A hand-held controller, 84 x 35 mm, also plugs onto a rover; its case needs a lower half. Datum: the centre of the underside. The upper half meets it 4.6 mm up and takes four 2.2 mm tapping screws from below, at (±37.5, ±13). A 1.2 mm board between them has its top level with that joint. On the rover, two pegs, 4.5 mm in diameter and 3 mm tall, enter at x -22 and 26, y 0, and the board's own pin header, 18 x 5 mm, passes down through the centre into a socket; its pins end 6.3 mm below the underside. A USB-C opening, 9.8 mm wide at y 4 in the end at x -42, reaches 0.4 mm below the joint. Pupils pull the controller off against about 4 N and may drop it. Build 20,000 a year.

Being dropped from a desk is this part's hard case, so it is moulded in tough polycarbonate, with 1.2 mm walls and rounded bottom edges.

Solid corner blocks, 8 mm square with the walls, hold the board's underside 3.4 mm up and carry the screws. The screw heads sink 2.1 mm into wells, so the case lies flat on the rover. On a table it does not: it rests on the header's pins, which stand 6.3 mm out of the underside, and a drop can bend them. A push-on plastic cap, 6.5 mm deep inside, must be added to cover them off the rover.

The peg holes are 4.8 mm, which leaves 0.15 mm all round for easy plugging. Each runs through a boss that also supports the board. The pegs end 0.4 mm below the board, so they cannot lift it. A 20 x 7 mm slot gives the header 1 mm on every side.

The USB opening is only a shallow notch in the rim. With no hole through a side wall, the mould opens straight, without slides.

The part in CadQuery (millimetres):

```python
"""Controller base."""

import math
import cadquery as cq

draft = 1
pegs = (-22, 26)
peg_d = 4.8
header_l = 18
header_w = 5
pad_l = 84
pad_w = 35
pad_r = 2.5
pad_wall = 1.2
pad_seam = 4.6
pad_board_t = 1.2
pad_screws = [(x, y) for x in (-37.5, 37.5) for y in (-13, 13)]
usb_y = 4
usb_window = (9.8, 3.8)  # for a USB-C receptacle


def tan(a):
    return math.tan(math.radians(a))


def pin(d, z0, z1, at=(0, 0), taper=draft):
    """A drafted round from z0, where it is d across, narrowing toward z1."""
    return cq.Workplane("XY", origin=(*at, z0)).circle(d / 2).extrude(z1 - z0, taper=taper)


def slab(length, width, radius, z0, z1, at=(0, 0), taper=draft):
    """A drafted block from z0, where it has these sizes, narrowing toward z1."""
    sections = []
    for z in (z0, z1):
        less = abs(z - z0) * tan(taper)
        section = cq.Sketch().rect(length - 2 * less, width - 2 * less)
        if radius:
            section = section.vertices().fillet(radius - less)
        sections.append(section.moved(cq.Location(cq.Vector(*at, z))))
    return cq.Workplane("XY").placeSketch(*sections).loft(ruled=True)


pad_board_z = pad_seam - pad_board_t
pad_well = 2.1

room = (
    slab(pad_l - 2 * pad_wall, pad_w - 2 * pad_wall, pad_r - pad_wall, pad_seam, pad_wall)
    .edges("<Z")
    .fillet(0.5)
)
for x, y in pad_screws:
    room = room.cut(slab(9, 9, 3, 0, pad_board_z, (x + math.copysign(1, x), y + math.copysign(1, y))))
for x in pegs:
    room = room.cut(pin(peg_d + 2.4, 0, pad_board_z, (x, 0)))

part = slab(pad_l, pad_w, pad_r, pad_seam, 0).edges("<Z").fillet(0.8).cut(room)
for at in pad_screws:
    part = part.cut(pin(4.7, 0, pad_well, at))

result = (
    part
    .cut(slab(header_l + 2, header_w + 2, 1, pad_wall, 0))
    .cut(slab(4, usb_window[0], 0, pad_seam, pad_seam - 0.4, (-pad_l / 2, usb_y), 2))
    .copyWorkplane(cq.Workplane("XY", origin=(0, 0, pad_seam)))
    .pushPoints(pad_screws)
    .hole(2.4)
    .pushPoints([(x, 0) for x in pegs])
    .hole(peg_d)
)
```
